This is the rear wall of a clear table-top prize-draw box. It closes the back and carries a padlock eye. Datum: the wall's centre, x across, y up.

- Top and bottom panels: 300 mm wide, clear acrylic, with facing surfaces at y = ±146 and 3 mm corner radii.
- Side walls: they butt against the inner face at x = ±146 to ±150, and end 4 mm short of the panels' rear edge.
- Padlock eye: a flat acrylic tab centred at x = 0, y = 130. Its square-cornered foot is 16 mm tall, 4 mm thick (3.8 to 4.2) and 4 mm deep.
- Nothing may stand inside the box, where hands reach.
- Loads through the eye: 150 N straight out, or 100 N sideways applied 9 mm from the outer face.
- Entries must be visible through it. Used indoors, up to 50 °C in transit.
- 200 a year.

The neighbours set a 300 x 292 mm rectangle, 4 mm thick. I take clear extruded acrylic, which cements to the other panels, and rout it so that the edges are square and straight for solvent.

The eye has to resist a sideways knock, so its foot goes right through the wall instead of sitting on the surface. The mortise is 4.25 x 16.25 mm and still takes a foot from 4.2 mm sheet. A router leaves round corners, and the foot is square. A 2 mm relief in each corner, centred 0.6 mm in from both sides, clears it.

Between the reliefs, cement on the foot's two wide faces covers 2 × 13.45 × 4 = 108 mm², so a 150 N tug gives 1.4 MPa. The 7.5 mm of wall above the reliefs needs a test.

The upright outer edges get a 3 mm radius to follow the panels' corners. That leaves 1 mm of flat edge before the side-wall seam.

CAD program (OpenSCAD, mm):

```openscad
// Rear wall. The front wall's twin, with the mortise for the lock eye.

$fn = 96;

SIDE = 300;
SHEET = 4;
CORNER_R = 3;
INSIDE = SIDE - 2 * SHEET;
EYE_DROP = 20;  // below the top
EYE_H = 16;
MORTISE_PLAY = 0.25;  // takes an eye cut from the thickest sheet
MORTISE_W = SHEET + MORTISE_PLAY;
MORTISE_L = EYE_H + MORTISE_PLAY;
MORTISE_Y = SIDE / 2 - EYE_DROP;
RELIEF_D = 2;  // in the mortise's corners, for the square foot
RELIEF_IN = 0.6;  // from the mortise's sides to the middle of a relief
EPS = 0.01;

// Outer face up. Its rounded edges are the upright corners of the box.
module front_wall() {
    rotate([90, 0, 0])
        linear_extrude(INSIDE, center = true)
            intersection() {
                translate([-SIDE / 2, 0])
                    square([SIDE, SHEET]);
                offset(r = CORNER_R)
                    offset(delta = -CORNER_R)
                        square([SIDE, 2 * SHEET], center = true);
            }
}

module mortise() {
    translate([0, MORTISE_Y, -EPS])
        linear_extrude(SHEET + 2 * EPS) {
            square([MORTISE_W, MORTISE_L], center = true);
            for (x = [-1, 1], y = [-1, 1])
                translate([x * (MORTISE_W / 2 - RELIEF_IN), y * (MORTISE_L / 2 - RELIEF_IN)])
                    circle(d = RELIEF_D);
        }
}

difference() {
    front_wall();
    mortise();
}
```
